This is the floor of a small box that holds a drone's flight controller board and is taped to a flat deck; 20,000 are needed a year. From the centre of the box's underside, x right and y forward, the board is 26 × 36 mm with its underside at 3.9 mm; two 1.7 mm screws, 6 mm long with heads 3.2 × 1.4 mm, pass up through it at (9.6, 8.2) and (2.8, −14.6) into the cover, which has bosses from 4.9 to 8.4 mm. The cover is 30 × 40 mm outside and 27.6 × 37.6 mm inside, and open from its rim at the left over y = ±17.7 mm, and in front over x = −0.25 to 12.6 mm for plugs and −12.7 to −3.9 mm for a USB socket that hangs under the board and reaches 7 mm in from the front; lamps and a sounder face left within y = ±10 mm.

The tray carries the board, closes the cover from below and must lie flat on its tape. It is moulded in ABS with a 1.2 mm floor of 27.3 × 37.3 mm, 0.15 mm clear of the cover all round.

Two posts, 6.2 mm wide, and six small rests hold the board at 3.9 mm, so that plugs can be pushed in without bending it. Recesses of 3.8 mm diameter and 2.4 mm depth sink the screw heads 1 mm below the taped face; 3.5 mm of each screw then reaches into the cover.

Sills 3.7 mm high fill the cover's openings beneath the plugs. The left one is cut away over 20 mm for the lamps and sounder. An 8.8 mm wide notch in the front edge gives the USB socket and its plug room. Everything draws straight out of the mould.

CAD program (build123d, mm):

```python
"""Controller tray."""

from build123d import *

DRAFT = 1
CASE_W = 30
CASE_L = 40
CASE_WALL = 1.2
CASE_PLAY = 0.15
FC_Z = 3.9
FC_SCREWS = [(9.6, 8.2), (2.8, -14.6)]
CASE_SCREW_Z = 2.4
CASE_HOLE = 2
CASE_RECESS = 3.8
FC_RESTS = [(-10, 11), (-10, -16), (1, 16), (1, 0), (11, 16), (11, -16)]
SERVO_YS = (13.2, 4.4, -4.4, -13.2)
PORT_XS = (2.75, 9.6)  # JST SH sockets for supply and receiver
USB_X, USB_W, USB_L = -8.3, 8.8, 7  # room for the micro USB socket under the board
ALARM_WINDOW = 20  # in the left sill, for the two lamps and the sounder


def case_ports(play):
    """The openings for the servo plugs on the left and the small sockets in front, in plan."""
    with BuildSketch() as ports:
        with Locations((-CASE_W / 2, 0)):
            Rectangle(4, 2 * SERVO_YS[0] + 9 - 2 * play)
        with Locations((sum(PORT_XS) / 2, CASE_L / 2)):
            Rectangle(PORT_XS[1] - PORT_XS[0] + 6 - 2 * play, 4)
    return ports.sketch


with BuildSketch() as sills:  # they close the cover's openings under the plugs
    add(case_ports(2 * CASE_PLAY))
    Rectangle(CASE_W, CASE_L, mode=Mode.INTERSECT)
with BuildPart() as tray:
    with BuildSketch():
        RectangleRounded(CASE_W - 2 * (CASE_WALL + CASE_PLAY), CASE_L - 2 * (CASE_WALL + CASE_PLAY), 0.6)
    extrude(amount=CASE_WALL, taper=DRAFT)
    extrude(sills.sketch, amount=FC_Z - 0.2, taper=DRAFT)
    with Locations((-CASE_W / 2, 0, CASE_WALL)):
        Box(6, ALARM_WINDOW, FC_Z, align=(Align.CENTER, Align.CENTER, Align.MIN), mode=Mode.SUBTRACT)
    with BuildSketch():
        with Locations((USB_X, CASE_L / 2)):
            RectangleRounded(USB_W, 2 * USB_L, 0.6)
    extrude(amount=CASE_WALL, mode=Mode.SUBTRACT)
    with BuildSketch():
        with Locations(*FC_SCREWS):
            Circle(3.1)
        with Locations(*FC_RESTS):
            Rectangle(2.4, 1.2)
    extrude(amount=FC_Z, taper=DRAFT)
    with Locations(*FC_SCREWS):
        Cylinder(CASE_RECESS / 2, 2 * CASE_SCREW_Z, mode=Mode.SUBTRACT)
        Hole(CASE_HOLE / 2)

result = tray.part
```
